In a laboratory shaker, three equal cranks move a platform round a 3 mm circle without turning it. The part wanted here joins the crank bearings to the platform's stand-offs. Positions are from the middle of the platform, y to the rear; heights are from this part's underside.

- Crank bearings at (±48, -32) and (0, 64): 26 mm outside, standing 2 mm above their housings. The part must locate them on the cranks' centres.
- Housings below: 42 mm across, each with three M4 threads on a 34 mm circle, one toward the rear.
- Each crank post takes an M4 screw and a 12 mm washer from above, after this part is in place.
- Stand-offs on top at (±50, ±64), with M4 studs.
- Earth lug at (-65, 66) and wire clip at (-66, 38), M4, from below.
- A fixed cover lies 7.5 mm up.
- Load: 69 N sideways and 5.6 N·m of tilt at 1,000 rpm. Moving mass shakes the machine, so keep it low.
- 3,000 a year.

Everything here depends on three bearing centres matching three cranks; an error would make the cranks bind. The plate therefore has three registers, 26.01 mm across and 2 mm deep, bored from below in one set-up. A 20 mm hole through each lets the post's screw and washer in, and leaves a 3 mm wide shoulder above the bearing's outer ring.

The outline is laser cut from 5 mm aluminium 6061-T6. It weighs about 106 cm³ × 2.7 g/cm³ = 290 g. Steel would add 0.55 kg, and at 16.4 m/s² that is 9 N more shaking force.

The plate is 144 mm wide, and its rear edge rises to a point. A straight edge at the corners' 74 mm would miss the rear housing's last screw, at y = 81 mm.

The nine housing screws sit in counterbores 2 mm deep. With the cover only 2.5 mm above the plate, 2.2 mm heads on the surface would leave 0.3 mm. Stand-offs, earth lug and clip use M4 threads through the full 5 mm, about seven turns.

The part in FreeCAD (millimetres):

```python
"""Drive plate."""

from math import cos, radians, sin
import FreeCAD as App
import Part
from FreeCAD import Vector

CRANKS = [(-48, -32), (48, -32), (0, 64)]
POST_BEARING = (10, 15.1, 26, 8)
PLATE_EARTH = (-65, 66)
PLATE_CLIP = (-66, 38)
CUP_PCD = 34
REGISTER_D, REGISTER_H = POST_BEARING[2] + 0.01, 2  # H7; the post bearings stand this far into the plate, which puts the cranks in phase
PLATE_T = 5
PLATE_HOLE = 20
PLATE_W = 144
PLATE_L = 148
PLATE_TIP_Y = 96
PLATE_SINK_D, PLATE_SINK_H, PLATE_CLEAR_D = 9, 2, 4.5
STANDOFFS = [(x, y) for x in (-50, 50) for y in (-64, 64)]


def bolt_circle(centre, pcd):
    return [(centre[0] + pcd / 2 * cos(radians(a)), centre[1] + pcd / 2 * sin(radians(a))) for a in (90, 210, 330)]


CUP_SCREWS = [p for crank in CRANKS for p in bolt_circle(crank, CUP_PCD)]


def plate_blank():
    x, y = PLATE_W / 2, PLATE_L / 2
    points = [(-x, -y), (x, -y), (x, y), (0, PLATE_TIP_Y), (-x, y), (-x, -y)]
    outline = Part.makePolygon([Vector(px, py, 0) for px, py in points])
    blank = Part.Face(outline).extrude(Vector(0, 0, PLATE_T))
    corners = [e for e in blank.Edges if abs(e.CenterOfMass.z - PLATE_T / 2) < 0.01]
    return blank.makeFillet(8, corners)


cuts = []
for x, y in CRANKS:
    cuts.append(Part.makeCylinder(PLATE_HOLE / 2, PLATE_T + 2, Vector(x, y, -1)))
for x, y in CUP_SCREWS:
    cuts.append(Part.makeCylinder(PLATE_CLEAR_D / 2, PLATE_T + 2, Vector(x, y, -1)))
    cuts.append(Part.makeCylinder(PLATE_SINK_D / 2, PLATE_SINK_H + 1, Vector(x, y, PLATE_T - PLATE_SINK_H)))
for x, y in CRANKS:
    cuts.append(Part.makeCylinder(REGISTER_D / 2, REGISTER_H + 1, Vector(x, y, -1)))
for x, y in STANDOFFS + [PLATE_EARTH, PLATE_CLIP]:
    cuts.append(Part.makeCylinder(2, PLATE_T + 2, Vector(x, y, -1)))  # M4

plate = plate_blank().cut(cuts)

result = plate
Part.show(result)
```
